When a small drone flies into a hedge, its battery cells slide forward in their case. We want something between them and the wall ahead.

Two cells, each 8 mm thick and 30 mm wide, lie one on the other; take the middle of their 16 mm high front as the datum. A flat wall on the case's lid faces it, 13.4 mm wide, and covers nearly the full height; its draft takes it from 1.3 mm ahead at the lid to 1.5 mm at its free end, where it is 13 mm wide. Soldered leads leave the cells' front on both sides, their nearest edges 7.8 mm from the middle, and must not be touched. The cells weigh 58 g and are stopped at about ten times gravity, so the push is 6 N. The case is sealed after assembly and may warm to 60 °C. Yearly number: 100,000.

Six newtons is a small force, but it must not land on the edge of a pouch. A soft foam spreads it over the front of both cells: 15 x 12.6 mm is 189 mm², so 0.03 MPa.

The height of 15 mm bears on both cells and stops 0.5 mm short of their outer faces. The width of 12.6 mm fits on the wall ahead and leaves 1.5 mm to the leads on either side. At 1.5 mm thick it is squeezed by 0.17 mm near the lid, by 0.08 mm at the middle, and just meets the wall at the other end, so both cells are already in touch with the wall through it. Foam that comes 0.1 mm thin stands clear of the wall in front of the cell away from the lid, by 0.02 mm at the middle and 0.11 mm at the far end; even over 0.11 mm, at ten times gravity, that cell gains only some 0.15 m/s.

The corners are rounded to 1 mm. One flat outline makes it a die-cut piece of self-adhesive foam, stuck to the cells before they go into the case.

CAD program (FreeCAD, mm):

```python
"""Nose pad, lying flat: the origin is the middle of the cells' front, x runs along their height and z toward the wall."""

import FreeCAD as App
import Part
from FreeCAD import Vector

NOSE_PAD, NOSE_PAD_T = [(-7.5, 6.3, 1), (7.5, 6.3, 1)], 1.5

(left, side, radius), (right, _, _) = NOSE_PAD
pad = Part.makeBox(right - left, 2 * side, NOSE_PAD_T, Vector(left, -side, 0))
upright = [e for e in pad.Edges if abs(e.CenterOfMass.z - NOSE_PAD_T / 2) < 1e-6]
pad = pad.makeFillet(radius, upright)

result = pad
Part.show(result)
```
